A water-filled toy throws rings onto pegs with two thumb pumps. This part is its frame and clear front, and carries the water to the rings. Datum: centre of the rim plane; x right, y up.

- Closed for good by an ABS plate, 155 × 66 mm, corners R10.5. Its lip (1.2 high, 2.05 from the edge) breaks for 9 mm at x = ±51.
- Rubber buttons at (±63.5, 10.5): flange bore 18.6, hooking inward 1 mm up. A core 7 mm up must stop after 6.
- ABS clamping rings round them, 24.2 outside.
- Toy rings, 1.5 thick, hang 5 mm off the plate and reach 4.85 mm each way.
- A press gives 1 ml in 0.1 s, to strike rings on the floor at over 1 m/s. None may enter a pump.
- Pumps must shed air during filling, which is done face down with the top edge raised 10°.
- 30 N per button, 0.2 bar, drops.
- Console look; 300,000 a year.

Tank, ducts and frame can be one injection moulding if everything lies along the pull. Clear ABS bears drops and welds to the plate and clamping rings. The walls are 1.8 mm with 1° draft, and the 10 mm depth leaves 5 mm in front of the hanging rings' axis, where they need 4.85.

A 1 mm partition at each x = ±51 makes the end zone the pump's duct, and a groove outside hides its sink. The slot at its foot is 1.3 mm high and 5.5 mm deep, about 6.6 mm², so 1 ml in 0.1 s leaves at 1.5 m/s. A 1.5 mm ring cannot pass. A small notch 10 mm below the ceiling bleeds air.

Each button hooks round an 18.6 mm boss, 1 mm high, which stops the core after 6 mm. Four 3.4 mm ports pass the water. A 1 mm collar centres the clamping ring. Ridges 0.4 mm high on rim and partitions melt in the weld. Dummy keys give the console look.

The part in CadQuery (millimetres):

```python
"""Front shell."""

from math import radians, tan
import cadquery as cq

LENGTH, HEIGHT, CORNER, EDGE = 155, 66, 10.5, 2
WALL, DEPTH, DRAFT, ROOT = 1.8, 10, 1, 0.5  # wall, depth of the water (about 95 ml), draft, inside radius
FACE, SLOPE = DEPTH + WALL, tan(radians(DRAFT))
GROOVE_X, GROOVE_R, GROOVE_DEPTH = 51, 1, 0.5
PARTITION = 1  # behind each groove: it makes the end zone the pump's duct
VENT_W, VENT_H, VENT_DROP = 1, 0.4, 10  # it bleeds the end zone's air in filling, and lies below the play field's bubble in play
RIB_X, RIB_FROM, RIB_TO, RIB_T = 54, -20, -1, 1.1
RIB_H = 2.5
RIDGE_IN, RIDGE_H, RIDGE_TIP, PARTITION_RIDGE_W = 1, 0.4, 0.1, 0.5
JET_GAP, JET_DEPTH = 1.3, 5.5  # the gap is less than a ring's thickness
KEYS_X, KEYS_Y, KEYS_H, KEYS_DRAFT = 65, -12.5, 0.6, 5
ARROWS = ((2.4, 6.6, 5, 16), (4.5, 9.6, 2.5, 10))  # from, to, narrow side, wide side: the upright pair, the level pair
ARROW_RIM, ARROW_CORNER = 1.3, 0.4
KEY_D, KEY_DISH, KEY_DISH_TAPER, KEY_CIRCLE, KEY_BAND = 5.2, 3, 30, 5.8, 1.2
BUTTON_X, BUTTON_Y = 63.5, 10.5
SEAT_D, SEAT_H = 18.6, 1  # the button's flange hooks round the seat, and its core stops on the seat
PORT_D, PORT_CIRCLE = 3.4, 5.2  # four, round the stop
BEZEL_D = 24.2
BEZEL_PLAY = 0.1
COLLAR_D, COLLAR_H = 26.2, 1


def pair(x, y=0):
    """The left and the right one of two places."""
    return [(-x, y), (x, y)]


def outline(inset=0):
    return (
        cq.Sketch()
        .rect(LENGTH - 2 * inset, HEIGHT - 2 * inset)
        .vertices()
        .fillet(CORNER - inset)
        .reset()
    )


def level(z):
    return cq.Workplane("XY", origin=(0, 0, z))


# Tray, hollowed into the two end zones and the play field
shell = level(0).placeSketch(outline()).extrude(FACE, taper=DRAFT).faces(">Z").edges().fillet(EDGE)
zones = (
    outline(WALL)
    .push(pair(GROOVE_X))
    .rect(PARTITION, HEIGHT, mode="s")
    .reset()
    .vertices(cq.selectors.BoxSelector((-GROOVE_X - PARTITION, -HEIGHT, -1), (GROOVE_X + PARTITION, HEIGHT, 1)))
    .fillet(2 * ROOT)
    .reset()
)
shell = shell.cut(level(0).placeSketch(zones).extrude(DEPTH, taper=DRAFT).faces(">Z").edges().fillet(ROOT))

# Grooves over the bottom edge, the face and the top edge
out = GROOVE_R - GROOVE_DEPTH
rim, top = HEIGHT / 2 + out, FACE + out
for x in (-GROOVE_X, GROOVE_X):
    start = (x, -rim - SLOPE, -1)
    path = cq.Wire.makePolygon(
        [
            cq.Vector(*start),
            cq.Vector(x, -rim + top * SLOPE, top),
            cq.Vector(x, rim - top * SLOPE, top),
            cq.Vector(x, rim + SLOPE, -1),
        ]
    ).fillet(EDGE + out)
    groove = cq.Workplane(cq.Plane(origin=start, xDir=(1, 0, 0), normal=(0, SLOPE, 1))).circle(GROOVE_R).sweep(path)
    shell = shell.cut(groove)

# Weld ridges: all round the rim, and on each partition from nozzle to ceiling
ceiling = HEIGHT / 2 - WALL
ridge = (
    level(0)
    .placeSketch(outline(RIDGE_IN - RIDGE_H - RIDGE_TIP / 2))
    .extrude(-RIDGE_H, taper=45)
    .cut(level(-RIDGE_H).placeSketch(outline(RIDGE_IN + RIDGE_TIP / 2)).extrude(RIDGE_H, taper=45))
)
shell = shell.union(ridge)
for x in (-GROOVE_X, GROOVE_X):
    shell = shell.union(
        cq.Workplane("XZ", origin=(x, ceiling, 0))
        .polyline(
            [
                (-PARTITION_RIDGE_W / 2, 0),
                (-RIDGE_TIP / 2, -RIDGE_H),
                (RIDGE_TIP / 2, -RIDGE_H),
                (PARTITION_RIDGE_W / 2, 0),
            ]
        )
        .close()
        .extrude(2 * ceiling - JET_GAP)
    )

# Nozzles, where the partitions meet the floor and the back plate
shell = shell.cut(
    level(0)
    .pushPoints(pair(GROOVE_X, JET_GAP / 2 - ceiling))
    .rect(4 * PARTITION, JET_GAP)
    .extrude(JET_DEPTH, taper=DRAFT)
)

# Air vents: a notch in each partition and its ridge
shell = shell.cut(
    level(-RIDGE_H)
    .pushPoints(pair(GROOVE_X, ceiling - VENT_DROP))
    .rect(4 * PARTITION, VENT_W)
    .extrude(RIDGE_H + VENT_H, taper=DRAFT)
)

# Ribs inside the face, beside the keys
shell = shell.union(
    level(DEPTH)
    .pushPoints(pair(RIB_X, (RIB_FROM + RIB_TO) / 2))
    .slot2D(RIB_TO - RIB_FROM, RIB_T, 90)
    .extrude(-RIB_H, taper=DRAFT / 2)
)
shell = (
    shell.edges()
    .filter(lambda e: abs(e.Center().z - DEPTH) < 0.001 and abs(abs(e.Center().x) - RIB_X) < RIB_T)
    .fillet(ROOT)
)

# Button seats: a collar for the bezel, a cored boss inside the flange, and its ports
buttons = pair(BUTTON_X, BUTTON_Y)
shell = shell.union(
    level(FACE - COLLAR_H)
    .pushPoints(buttons)
    .circle(COLLAR_D / 2 + COLLAR_H * SLOPE)
    .extrude(2 * COLLAR_H, taper=DRAFT)
)
shell = shell.cut(level(FACE).pushPoints(buttons).circle(BEZEL_D / 2 + BEZEL_PLAY).extrude(COLLAR_H))
seats, cores = (
    level(z)
    .pushPoints(buttons)
    .circle(d / 2)
    .extrude(SEAT_H, taper=2 * DRAFT)
    .faces(">Z")
    .edges()
    .fillet(ROOT)
    for z, d in ((FACE, SEAT_D), (DEPTH, SEAT_D - 2 * WALL))
)
shell = shell.union(seats).cut(cores)
for x, y in buttons:
    shell = shell.cut(
        cq.Workplane("XY", origin=(x, y, DEPTH + SEAT_H))
        .polarArray(PORT_CIRCLE, 0, 360, 4)
        .circle(PORT_D / 2)
        .extrude(WALL, taper=DRAFT)
    )

# Four dummy arrow keys
for turn in range(4):
    near, far, narrow, wide = ARROWS[turn % 2]
    points = [(-narrow / 2, near), (narrow / 2, near), (wide / 2, far), (-wide / 2, far)]
    arrow = cq.Sketch().polygon(points + points[:1]).vertices().fillet(ARROW_CORNER).reset()
    key = (
        cq.Workplane("XY", origin=(-KEYS_X, KEYS_Y, FACE))
        .transformed(rotate=(0, 0, 90 * turn))
        .placeSketch(arrow)
        .extrude(KEYS_H, taper=KEYS_DRAFT)
    )
    recess = (
        cq.Workplane("XY", origin=(-KEYS_X, KEYS_Y, FACE + KEYS_H))
        .transformed(rotate=(0, 0, 90 * turn))
        .polyline(points)
        .close()
        .offset2D(-ARROW_RIM)
        .extrude(-KEYS_H / 2)
    )
    shell = shell.union(key).cut(recess)

# Four dummy round keys on a band
keys = cq.Workplane("XY", origin=(KEYS_X, KEYS_Y, FACE))
shell = shell.union(
    keys.circle(KEY_CIRCLE + KEY_BAND / 2).circle(KEY_CIRCLE - KEY_BAND / 2).extrude(KEYS_H / 2)
)
shell = shell.union(
    keys.polarArray(KEY_CIRCLE, 0, 360, 4).circle(KEY_D / 2).extrude(KEYS_H, taper=KEYS_DRAFT, combine=False)
)
shell = shell.cut(
    cq.Workplane("XY", origin=(KEYS_X, KEYS_Y, FACE + KEYS_H))
    .polarArray(KEY_CIRCLE, 0, 360, 4)
    .circle(KEY_DISH / 2)
    .extrude(-KEYS_H / 2, taper=KEY_DISH_TAPER)
)

result = shell
```
